- A flag that travels with a slider and interrupts slotted photo sensors at the ends of travel and at home.
- Datum: two M3 threads, 12 mm apart along the travel, in the slider's flat side.
- The sensors' slots open upward. Their mouths are 11 mm below the threads and their floors 18 mm below. Each slot is 6 mm wide, from 2.3 mm inside the plane of the slider's side to 3.7 mm outside it.
- After a limit trips, the slider may run on 5 mm to a bumper and squeeze it by up to 3 mm. The sensor must stay interrupted all that way.
- Speed 50 mm/s; no force.
- 30 a year, for a laboratory.

The flag has to be thin, opaque and stiff enough not to wander in a 6 mm slot. A flat piece of 1 mm stainless sheet does it with no bend and no coating; it is laser-cut and tumbled.

Screwed flat to the slider's side, it runs with 2.3 mm free on the inside of the slot and 2.7 mm outside. It reaches 16 mm below the screws, so it dips 5 mm into the slot and stays 2 mm off the floor.

After the trip a sensor must stay dark for 5 + 3 = 8 mm. The flag is 20 mm long, which covers that amply and also leaves 2.3 mm of metal outside the 3.4 mm screw holes. Above the screws it ends after 5 mm. The corners are rounded 1 mm.

The part in FreeCAD (millimetres):

```python
"""Dog."""

import FreeCAD as App
import Part
from FreeCAD import Vector

WALL_TOP = 34
WALL_GAP = 1
BAR_H = 14
DOG_L, DOG_T, DOG_BOLTS, DOG_Z = 20, 1, 12, 44
CLEAR = {3: 3.4, 4: 4.5, 5: 5.5, 6: 6.6, 8: 9}


def both(v):
    return (-v, v)


def slab(xs, ys, r):
    """A rectangle between two values on each axis, with corners of radius r."""
    x0, x1 = xs
    y0, y1 = ys
    up = Vector(0, 0, 1)
    return Part.Face(Part.Wire([
        Part.makeLine(Vector(x0 + r, y0, 0), Vector(x1 - r, y0, 0)),
        Part.makeCircle(r, Vector(x1 - r, y0 + r, 0), up, 270, 360),
        Part.makeLine(Vector(x1, y0 + r, 0), Vector(x1, y1 - r, 0)),
        Part.makeCircle(r, Vector(x1 - r, y1 - r, 0), up, 0, 90),
        Part.makeLine(Vector(x1 - r, y1, 0), Vector(x0 + r, y1, 0)),
        Part.makeCircle(r, Vector(x0 + r, y1 - r, 0), up, 90, 180),
        Part.makeLine(Vector(x0, y1 - r, 0), Vector(x0, y0 + r, 0)),
        Part.makeCircle(r, Vector(x0 + r, y0 + r, 0), up, 180, 270),
    ]))


BAR_Z = WALL_TOP - WALL_GAP - BAR_H / 2


def dog_flat():
    """Hangs from a wing of the slider into the sensors' slots; the origin is between its screws."""
    outline = slab(both(DOG_L / 2), (BAR_Z + 2 - DOG_Z, 5), 1)
    holes = [Part.Face(Part.Wire(Part.makeCircle(CLEAR[3] / 2, Vector(x, 0, 0))))
             for x in both(DOG_BOLTS / 2)]
    return outline.cut(holes)


flat = dog_flat()
thickness = DOG_T

result = flat.extrude(Vector(0, 0, thickness))
Part.show(result)
```
